The idle end of a washing robot's roller brush must come out by hand when the brush is changed, and this part holds its bearing in a 6 mm end plate. With the plate's outer face as datum, the plate has a 37.2 mm hole and two opposite M4 threads on a 46 mm circle for knurled screws; a 32 mm bearing, 9 mm wide, lies from 12 to 3 mm inboard, the shaft ends level with the face, and a wave spring 31.5 mm across and 27 mm inside fills the 5 mm outside the bearing, pressing it inward with 60 N. Spray reaches it from outside. Quantity: 200 a year.

The bearing has to float so that the spring can push the brush inward. I therefore bore its seat to 32.02 mm, a sliding fit, and run it out to 2 mm beyond the plate's face. There it steps down to 27 mm, and the step carries the spring.

The part is turned from 6061-T6 and anodised. A 37 mm spigot, 16 mm long, centres it in the plate and surrounds the whole bearing with a 2.5 mm wall. The flange is 56 mm across and 7 mm thick.

The outer end stays closed by a 3 mm floor, which keeps spray off the bearing and leaves 4 mm in front of the shaft. Two 4.5 mm holes take the knurled screws. Each holds back only 30 N of spring force, so fingers are enough.

CAD program (CadQuery, mm):

```python
"""Bearing cap."""

import math
import cadquery as cq

CLEAR = {3: 3.4, 4: 4.5, 5: 5.5, 6: 6.6, 8: 9}  # ISO 273 medium
LEAD_IN = 0.5
SLIP = 0.02  # the play of a bearing ring that slides into place: one ring of each bearing is tight, never both
CAP_D, CAP_T, CAP_SPIGOT, CAP_SPIGOT_L, CAP_PCD, CAP_FLOOR, CAP_SEAT_END = 56, 7, 37, 16, 46, 3, 2


def polar(r, angle):
    return r * math.cos(math.radians(angle)), r * math.sin(math.radians(angle))


def bolt_circle(pcd):
    return [polar(pcd / 2, a) for a in (45, 135, 225, 315)]


def seat(r, mouth, floor):
    """Profile of a bore from its chamfered mouth to its floor."""
    return [(r + LEAD_IN, mouth), (r, mouth + math.copysign(LEAD_IN, floor - mouth)), (r, floor)]


def nose(r, root, tip):
    """Profile of a shaft from its root to its chamfered tip."""
    return [(r, root), (r, tip + math.copysign(LEAD_IN, root - tip)), (r - LEAD_IN, tip)]


SLIP_32 = (32 + SLIP) / 2
HAND_SCREWS = bolt_circle(CAP_PCD)[::2]
CAP_OUTSIDE = [*nose(CAP_SPIGOT / 2, 0, -CAP_SPIGOT_L)[::-1], *nose(CAP_D / 2, 0, CAP_T)]
BEARING_CAP = [*CAP_OUTSIDE, (0, CAP_T), (0, CAP_T - CAP_FLOOR), (13.5, CAP_T - CAP_FLOOR), (13.5, CAP_SEAT_END),
               *seat(SLIP_32, -CAP_SPIGOT_L, CAP_SEAT_END)[::-1]]  # the bearing slides, and a wave spring outside it pushes it and the brush inward

screw_holes = cq.Workplane("XY").pushPoints(HAND_SCREWS).circle(CLEAR[4] / 2).extrude(CAP_T)

result = (
    cq.Workplane("XZ")
    .polyline(BEARING_CAP)
    .close()
    .revolve(360, (0, 0, 0), (0, 1, 0))
    .cut(screw_holes)
)
```
